If a pallet shuttle fails completely in a storage channel, it has to be hooked and dragged out. Design the piece that the hook grips. Positions are from the axis of a guide roller at mid-side: x outward, y along the channel.

- It is fixed under the roller's 10 mm steel plate, which has M8 threads at x = -17, y = ±20. The plate's outer end is a 20 mm radius round the axis.
- The hook, up to 10 mm thick, must pass clear of that plate.
- The rail's web may come as close as x = 35, and the rail's ledge lies 28.5 mm below the plate.
- Pull along y: with the brakes shut, half of the 18 kN weight drags at a friction of 0.3, so 2.7 kN.
- It stays on the shuttle, in damp and cold. 300 a year.

The hook needs a hole that the roller's plate does not cover. I put it at x = 16, y = 40, beyond the plate's rounded end. The eye is 22 mm across with a 12 mm hole, and reaches x = 27, well inside the 35 allowed.

A 20 mm wide bar joins the two screws, and an arm of the same width runs from one of them to the eye. The pull acts 33 mm to the side of that screw. The arm is weakest across its 9 mm hole: 2,700 x 33 / 242 mm³ = 368 MPa of bending, and the direct pull adds about 30.

In 4 mm thickness that would already bend ordinary S355. Quenched and tempered 42CrMo4 holds it and keeps the piece thin, so it hangs well above the ledge. Being flat, it needs only laser cutting, and a zinc flake coating against the damp. It is blasted for that, not pickled: acid and electroplating would bring hydrogen into a steel of at least 1,100 MPa tensile strength, whose edges the laser leaves harder still, and the eye could crack under the pull.

CAD program (CadQuery, mm):

```python
"""Tow eye."""

import math

import cadquery as cq

METRIC = {3: (0.5, 3.4, 5.5, 2.5), 4: (0.7, 4.5, 7, 3), 5: (0.8, 5.5, 8.5, 4), 6: (1, 6.6, 10, 5), 8: (1.25, 9, 13, 6), 12: (1.75, 13.5, 18, 10)}
EYE_AT, EYE_D, EYE_T, EYE_WEB, EYE_SCREWS = (16, 40), 22, 4, 20, ((-17, 20), (-17, -20))


def clear(d):
    return METRIC[d][1]


x, y1 = EYE_SCREWS[0]
dx, dy = EYE_AT[0] - x, EYE_AT[1] - y1

upright = (
    cq.Workplane("XY")
    .pushPoints([(x, 0)])
    .slot2D(2 * y1 + EYE_WEB, EYE_WEB, 90)
    .extrude(EYE_T / 2, both=True)
)
arm = (
    cq.Workplane("XY")
    .pushPoints([((x + EYE_AT[0]) / 2, (y1 + EYE_AT[1]) / 2)])
    .slot2D(math.hypot(dx, dy) + EYE_WEB, EYE_WEB, math.degrees(math.atan2(dy, dx)))
    .extrude(EYE_T / 2, both=True)
)
ring = cq.Workplane("XY").pushPoints([EYE_AT]).circle(EYE_D / 2).extrude(EYE_T / 2, both=True)

eye = (
    upright.union(arm)
    .union(ring)
    .faces(">Z")
    .workplane(origin=(0, 0, 0))
    .pushPoints([EYE_AT])
    .hole(EYE_D - 10)
    .faces(">Z")
    .workplane(origin=(0, 0, 0))
    .pushPoints(EYE_SCREWS)
    .hole(clear(8))
)

result = eye
```
